Wanted: a reduction wheel for a servo's gear train, 3,000 a year, running in grease.
- Heights count from the gearbox deck, on the wheel's own axis.
- Driven by a pinion 8.4 mm away: 11 teeth, module 0.3, 20°, shift +0.4, full teeth from z = 1.2 to 3.4, then a 0.3 mm chamfer up to 3.7. The wheel turns 45/11 slower and passes 0.23 N m at stall.
- It must turn a pinion on its own axis. That one's end is toothed (10 teeth, module 0.4, 25°, shift +0.2), turned down to 4.4 mm, from z = 6.3 to 8.9, with a shoulder above.
- A fixed 7.6 mm pillar fills the axis up to z = 6.1, with a 0.2 mm shim on top.
- A 13.86 mm wheel turns below z = 1.2 on the driving pinion's axis. On that same axis a 6.2 mm pinion turns from z = 3.8 up, and a large wheel from z = 9.25.

The driving teeth are low and the driven pinion is high, with a pillar between. A cup joins the two: its rim hangs beside the pillar and its roof lies above it.

The rim has 45 teeth, 13.86 mm over the tips and 1.8 mm wide. At stall they carry 0.23 N m / 6.75 mm = 34 N. Above the rim the cup narrows to 10 mm, which clears the neighbouring pinion by 0.3 mm. Its 8.4 mm bore clears the pillar by 0.4 mm, leaving a wall of 0.8 mm.

The 2.6 mm roof has a toothed hole that matches the pinion's end, with a press of 0.015 mm. Torque passes through the teeth, so a hard press isn't needed. A 3.4 mm hole through the middle clears the pinion's roots.

It is 7075-T6: turned, bored from the back, broached, hobbed and hard anodised. The toothed hole is masked and stays bare: the coat grows 0.014 mm on each surface, which would raise the press from 0.015 to about 0.04 mm.

The model, in CadQuery:

```python
"""Second wheel. It stands on z = 0, which is 1.55 mm above the deck. The heights named _Z count from the servo's base."""

import math
import cadquery as cq

LEAD_IN = 0.3


class Stage:
    def __init__(self, module, pinion, wheel, width, pressure_angle, shift):
        self.module = module
        self.pinion = pinion
        self.wheel = wheel
        self.width = width
        self.pressure_angle = pressure_angle
        self.shift = shift  # in modules: plus on the pinion, minus on the wheel


STAGE_1 = Stage(0.3, 11, 45, 1, 20, 0.4)
STAGE_2 = Stage(0.3, 11, 45, 1.8, 20, 0.4)
STAGE_3 = Stage(0.4, 10, 32, 3.1, 25, 0.2)
STAGE_4 = Stage(0.5, 10, 32, 5.2, 25, 0.2)  # the two slow stages have the broad roots of 25 degree teeth
PINION_THINNING, WHEEL_THINNING = 0.03, 0.05  # as hobbed; the hard coat takes 0.055 and leaves 0.025 of backlash
TOOTH_CHAMFER = 0.1
SEAT_PRESS = 0.015  # on bare metal; it closes no bore by over 0.01, and the torque passes by the seat's teeth
SHIM_T = 0.2
HUB_H = 0.2
DECK_Z = 21.5
HOOD_Z = 27.6
GEAR_GAP = 0.35  # between faces that pass each other
FIRST_WHEEL_H = HUB_H + STAGE_1.width
SECOND_Z = DECK_Z + FIRST_WHEEL_H + GEAR_GAP
OUTPUT_Z = SECOND_Z + STAGE_2.width + GEAR_GAP
THIRD_Z = OUTPUT_Z + STAGE_4.width + GEAR_GAP
CUP_ROOF_Z, CUP_TOP_Z = HOOD_Z + SHIM_T, THIRD_Z - GEAR_GAP
CUP_D, CUP_BORE = 10, 8.4


def tip_d(module, count, shift):
    return module * (count + 2 + 2 * shift)


def wheel_d(stage):
    return tip_d(stage.module, stage.wheel, -stage.shift)


def seat_d(stage):
    """A pinion's teeth are turned down to this where they are pressed into a wheel."""
    return stage.module * (stage.pinion + 1)


def socket_bore(stage):
    """The stock drill that just clears the roots of a pinion's teeth."""
    return round(stage.module * (stage.pinion + 2 * stage.shift - 2), 1)


def tooth_gaps(module, count, pressure_angle, shift, thinning, height):
    """The spaces between involute teeth. One tooth stands on +X."""
    outer = tip_d(module, count, shift) / 2 + 0.01
    inner = tip_d(module, count, shift) / 2 - 2.25 * module
    pressure = math.radians(pressure_angle)
    base = module * count / 2 * math.cos(pressure)

    def flank(radius, side):
        roll = math.acos(min(base / radius, 1))
        half_tooth = (math.pi / 2 + 2 * shift * math.tan(pressure) - thinning / module) / count + math.tan(pressure) - pressure - math.tan(roll) + roll
        turn = side * (math.pi / count - half_tooth)
        return radius * math.cos(turn), radius * math.sin(turn)

    start = max(base, inner)
    radii = [start + (outer - start) * (k / 4) ** 1.5 for k in range(5)]
    outline = cq.Workplane("XY").moveTo(*flank(inner, -1)).threePointArc((inner, 0), flank(inner, 1))
    if inner < base:
        outline = outline.lineTo(*flank(base, 1))
    gap = (
        outline.spline([flank(radius, 1) for radius in radii[1:]], includeCurrent=True)
        .threePointArc((outer + module / 4, 0), flank(outer, -1))
        .spline([flank(radius, -1) for radius in radii[-2::-1]], includeCurrent=True)
        .close()
        .extrude(height)
        .val()
    )
    return cq.Workplane("XY").polarArray(0, 180 / count, 360, count).eachpoint(lambda loc: gap.moved(loc))


def pinion_gaps(stage, height):
    return tooth_gaps(stage.module, stage.pinion, stage.pressure_angle, stage.shift, PINION_THINNING, height)


def wheel_gaps(stage, height):
    return tooth_gaps(stage.module, stage.wheel, stage.pressure_angle, -stage.shift, WHEEL_THINNING, height)


def socket(stage, height):
    """The toothed hole that a pinion's seat is pressed into."""
    bore = cq.Workplane("XY").circle(socket_bore(stage) / 2).extrude(height)
    return (
        cq.Workplane("XY")
        .circle((seat_d(stage) - SEAT_PRESS) / 2)
        .extrude(height)
        .cut(pinion_gaps(stage, height))
        .union(bore)
    )


def half_section(*points):
    """A turned piece's section, from (diameter, height) points."""
    return cq.Workplane("XZ").polyline([(d / 2, z) for d, z in points]).close()


def rim(d, z0, z1, edge=TOOTH_CHAMFER):
    """Section points of a diameter with both its edges broken."""
    return [(d - 2 * edge, z0), (d, z0 + edge), (d, z1 - edge), (d - 2 * edge, z1)]


SECOND_WHEEL_PROFILE = [*rim(wheel_d(STAGE_2), 0, STAGE_2.width), (CUP_D, STAGE_2.width), *rim(CUP_D, 0, CUP_TOP_Z - SECOND_Z, LEAD_IN)[2:]]
CUP_DEPTH = CUP_ROOF_Z - SECOND_Z

height = SECOND_WHEEL_PROFILE[-1][1]
inside = [(0, CUP_DEPTH), (CUP_BORE, CUP_DEPTH), (CUP_BORE, TOOTH_CHAMFER), (CUP_BORE + 2 * TOOTH_CHAMFER, 0)]
gear = (
    half_section(*SECOND_WHEEL_PROFILE, (0, height), *inside)
    .revolve(360, (0, 0, 0), (0, 1, 0))
    .cut(wheel_gaps(STAGE_2, STAGE_2.width))
    .cut(socket(STAGE_3, height))
)

result = gear
```
